Design the moving tube that carries the seat of a powered chair. Zero is its lower end.

- Below, it stands on a carrier's shoulder, over a spigot of 44.46 × 21.5. Six radial M4 countersunk screws at 13 enter the spigot, at 30° and every 60°. A 5 mm pin at 4, at 0°, fixes the angle.
- Above, at 336, a steel plug with a spigot of 44.46 × 10 is welded in.
- Outside, it slides through a plastic bush of 50 bore and a wiper lip.
- Inside, a guide band of 43.7 slides along it.

It carries 1,500 N, a bending moment of up to 305 N m at the bush, and 150 N m of twist. At full height the bush sits 73 above zero. The inside must breathe into the space round the tube. The surface is seen and touched, and meets dust and spilled drinks. Output: 300 a year.

The outside has to be a bearing surface, a seal surface and a visible finish at once. So I take drawn S355 tube, turn it, weld in the plug, then grind and hard-chrome both together to 49.9, which leaves 0.1 in the bush.

The bore stays 44 as drawn, enough for the inner guide band. Only the ends are bored to 44.5, for carrier and plug. At the bush the section modulus is 4,820 mm³: 305,000 / 4,820 = 63 MPa, well within S355.

The seat's weight goes straight down onto the carrier's shoulder. The six screws share the twist: 150,000 / 22.25 / 6 = 1,120 N each. Their countersinks are 9 across in a 2.7 wall, so the heads seat fully. A notch 5.2 wide, open at the end, drops over the pin and sets the angle during assembly.

A 4 mm hole at 26, just above the spigot, lets the inside breathe.

The model, in CadQuery:

```python
"""Inner tube."""

from math import hypot
import cadquery as cq

SLIDE_PLAY = 0.1
LEAD_IN, EDGE = 0.5, 0.3
CLEARANCE = {4: 4.5, 5: 5.5}
COUNTERSINK = {4: 9}
VENT_D = 4
RAM_D, RAM_BORE, RAM_L = 50, 44, 336
RAM_SEAT_D, RAM_SEAT_L = 44.5, 22
RAM_SCREWS = 6
RAM_SCREW_Z = 13
PIN_D = 5
RAM_PIN_Z, NOTCH_W = 4, PIN_D + 0.2
PLUG_SPIGOT_L = 10
RAM_SCREW_ANGLES = [30 + n * 360 / RAM_SCREWS for n in range(RAM_SCREWS)]


def chamfered(corners):
    """A turned contour as (diameter, z) points, from corners (diameter, z) or (diameter, z, chamfer)."""
    points = []
    for n, (d, z, *size) in enumerate(corners):
        if not size:
            points.append((d, z))
            continue
        for other_d, other_z, *_ in (corners[n - 1], corners[(n + 1) % len(corners)]):
            share = size[0] / hypot((other_d - d) / 2, other_z - z)
            points.append((d + (other_d - d) * share, z + (other_z - z) * share))
    return points


def half_section(corners):
    """The sketch that is revolved about z."""
    return cq.Workplane("XZ").polyline([(d / 2, z) for d, z in chamfered(corners)]).close()


def radial(radius, angle, z):
    """A place on a round piece, with its z pointing outward."""
    return cq.Location((0, 0, 0), (0, 0, 1), angle) * cq.Location((radius, 0, z), (0, 1, 0), 90)


TRACK_D = RAM_D - SLIDE_PLAY
RAM_OUTSIDE = [(TRACK_D, RAM_L), (TRACK_D, 0, EDGE)]
RAM_INSIDE = [(RAM_SEAT_D, 0, LEAD_IN), (RAM_SEAT_D, RAM_SEAT_L), (RAM_BORE, RAM_SEAT_L + LEAD_IN),
              (RAM_BORE, RAM_L - PLUG_SPIGOT_L - 1), (RAM_SEAT_D, RAM_L - PLUG_SPIGOT_L - LEAD_IN), (RAM_SEAT_D, RAM_L, LEAD_IN)]
RAM_VENT_Z = RAM_SEAT_L + VENT_D

notch = (
    cq.Workplane("YZ")
    .slot2D(2 * (RAM_PIN_Z + LEAD_IN) + NOTCH_W, NOTCH_W, 90)
    .extrude(RAM_D)
)

tube = (
    half_section(RAM_OUTSIDE + RAM_INSIDE)
    .revolve(360, (0, 0, 0), (0, 1, 0))
    .copyWorkplane(cq.Workplane("XY"))
    .pushPoints([radial(TRACK_D / 2, angle, RAM_SCREW_Z) for angle in RAM_SCREW_ANGLES])
    .cskHole(CLEARANCE[4], COUNTERSINK[4], 90, depth=RAM_D - RAM_BORE)
    .cut(notch)
    .pushPoints([radial(RAM_D / 2, 0, RAM_VENT_Z)])
    .hole(VENT_D, RAM_D - RAM_BORE)
)

result = tube
```
